- Joins the landing skid of a drone to the short tube that carries it.
- Datum: the middle of the skid's axis.
- Skid: a 16 mm laminate tube, 456 mm long, passing straight through.
- Carrying tube: 25 mm outside, square to the skid, its axis crossing the datum. It ends 14 mm from the datum and at rest rises at 31° from the ground. In a landing the foot swings up by as much as 18°, which flattens this to 13°.
- The foot's side plates begin 45 mm up the carrying tube.
- Flat ground lies 12 mm under the skid's axis. The skid's rubber end caps touch it first.
- Loads: 193 N from the ground at the middle, or 85 N at one end of the skid, 228 mm out.
- The joint is permanent.
- Wet grass and gravel. 100 a year.

Two tubes cross at right angles in a permanent joint, so I bond both into one ribbed piece. At 100 a year a mould would not pay, and powder printing makes both sockets and the ribs in one go. PA12 is tough and does not mind wet grass.

The saddle round the skid is 64 mm long and 23 mm across, with a 3.3 mm wall. It clears the ground by 0.5 mm. In a hard landing it touches down before the skid tube has bent far.

The upright socket is 31 mm across and holds 28 mm of the carrying tube. With the foot fully swung, its lower edge reaches 12.6 mm under the skid's axis, 0.6 mm lower than the end caps, so it too can touch the ground; the piece is solid there. The load at a skid's end twists the joint most at that angle, by up to 85 N × 0.228 m × cos 13° = 18.9 N m. Over 2,200 mm² of glue, 12.5 mm from the tube's axis, this is 0.7 MPa. A 4 mm web along the skid and four 3 mm cross ribs brace the socket on the saddle.

Both bores have 0.4 mm of play for glue and print tolerance. The socket ends at 42 mm, short of the side plates.

The model, in CadQuery:

```python
"""Skid tee."""

import cadquery as cq

TUBE_D = 25
PRINTED_PLAY = 0.4
LEAD_IN = 0.4
SKID_D = 16
STUB_FROM = 14
TEE_L, TEE_D, TEE_SOCKET_D, TEE_SOCKET_L = 64, 23, 31, 42


def half_section(points):
    """The (radius, z) outline of a turned piece."""
    return cq.Workplane("XZ").polyline(points).close()


# z runs up the stub, y along the skid
tee = cq.Workplane("XZ").circle(TEE_D / 2).extrude(TEE_L / 2, both=True)
tee = tee.union(
    half_section([(0, -2), (TEE_D / 2 - 2, -2), (TEE_SOCKET_D / 2, STUB_FROM - 3), (TEE_SOCKET_D / 2, TEE_SOCKET_L), (0, TEE_SOCKET_L)])
    .revolve(360, (0, 0, 0), (0, 1, 0))
)
tee = tee.union(  # web
    cq.Workplane("YZ")
    .polyline([(-29, 0), (29, 0), (29, 16), (14, TEE_SOCKET_L - 2), (-14, TEE_SOCKET_L - 2), (-29, 16)])
    .close()
    .extrude(2, both=True)
)
for y, reach in ((-28, 17), (-13, 34), (13, 34), (28, 17)):  # ribs
    tee = tee.union(
        cq.Workplane("XZ", origin=(0, y, 0))
        .polyline([(-11, 1), (11, 1), (11, reach - 4), (8, reach), (-8, reach), (-11, reach - 4)])
        .close()
        .extrude(1.5, both=True)
    )
tee = tee.cut(cq.Workplane("XZ").circle((SKID_D + PRINTED_PLAY) / 2).extrude(TEE_L / 2, both=True))
tee = tee.cut(
    cq.Workplane("XY", origin=(0, 0, STUB_FROM))
    .circle((TUBE_D + PRINTED_PLAY) / 2)
    .extrude(TEE_SOCKET_L - STUB_FROM)
)
tee = tee.faces(">Z").edges(cq.selectors.RadiusNthSelector(0)).chamfer(LEAD_IN)
tee = tee.faces("<Y or >Y").edges(cq.selectors.RadiusNthSelector(0)).chamfer(LEAD_IN)

result = tee
```
